The lower end of a robot's rear boom is an open fork, and this is one of its two legs. Distances are from the foot pin, along the boom. The foot pin and a second pin at 220 mm each sit in a sleeve of 60 mm diameter that must slide in the leg. At 640 mm the leg ends on the cross plate of the boom's box, which is 120 mm deep. A brake 148 mm in diameter passes between the legs when the boom leans back, so the leg's inner face stands 80 mm from the middle plane. The foot pin carries up to 13 kN, shared by both legs and almost square to them when the boom lies low. 120 a year are needed.

The fork must stay open for 640 mm, so each leg works as a beam by itself. The worst section is at the second pin, where 13 kN x 0.95 x 0.22 m = 2.7 kN m is shared by two legs. A plate 25 mm thick and 120 mm deep, less its 60 mm bore, sees 26 MPa there. S235 is ample.

I laser-cut the outline. It is round about the foot pin with a 50 mm radius, leaving 20 mm of metal round the bore, and widens to the box's full 120 mm at the second pin, where the bending peaks. From there its edges run parallel, up to the cross plate.

The end at the cross plate is bevelled by 11 mm from both faces, which leaves a 3 mm land, and it is welded through. Its outer face and both edges lie flush with the plate's, so a square end would leave a corner for a fillet weld only at the inner face. The bending falls to nothing at the boom's top pin, 1320 mm up, so 2.7 kN m x 680 / 1100 = 1.7 kN m is left here for the two legs. A fillet with a 5 mm throat, 120 mm long, would see 70 MPa where the full plate sees 14, and its root would be the first place to crack under repeated lifts.

Both bores are finished only after the leg is welded to the boom, in one pass with the opposite leg. The sleeves can then slide through both in line. The long cut edges are broken by 0.3 mm for hands and paint.

CAD program (CadQuery, mm):

```python
"""Rear leg."""

import math
import cadquery as cq

MOUTH = 0.5  # chamfer on reamed and bored holes
EDGE_BREAK = 0.3  # on the open cut edges of pieces too large to tumble; ground by hand, 0.2 to 0.5
HEEL = 220
EAR_T = 25
EAR_BORE = 60
EAR_BEVEL = 11  # from both faces of the end at the cross plate, which is welded through; the weld that fills the groove is undrawn
BULKHEAD_T = 15
REAR_DEPTH, REAR_START = 120, 655


def ear_shape(radius, edge):
    """An outline that is round about the pin and runs on toward +x through the corners of edge, and their mirror images."""
    x, y = edge[0]
    angle = math.atan2(y, x) + math.acos(radius / math.hypot(x, y))
    touch = radius * math.cos(angle), radius * math.sin(angle)
    corners = [(x, -y) for x, y in edge] + edge[::-1]
    return (
        cq.Workplane("XY")
        .moveTo(*touch)
        .threePointArc((-radius, 0), (touch[0], -touch[1]))
        .polyline(corners, includeCurrent=True)
        .close()
    )


LEG_PINS = [(0, 0), (HEEL, 0)]

leg = ear_shape(50, [(HEEL, REAR_DEPTH / 2), (REAR_START - BULKHEAD_T, REAR_DEPTH / 2)]).extrude(EAR_T)
leg = leg.faces(">X").edges("|Y").chamfer(EAR_BEVEL)
# Along the outline, on both faces of the plate, but for the weld bevels' edges, which run along y.
leg = leg.faces("<Z or >Z").edges("not |Y").chamfer(EDGE_BREAK)
# Seats with a lead-in.
leg = (
    leg.faces(">Z")
    .workplane(origin=(0, 0, EAR_T))
    .pushPoints(LEG_PINS)
    .cskHole(EAR_BORE, EAR_BORE + 2 * MOUTH, 90)
)

result = leg
```
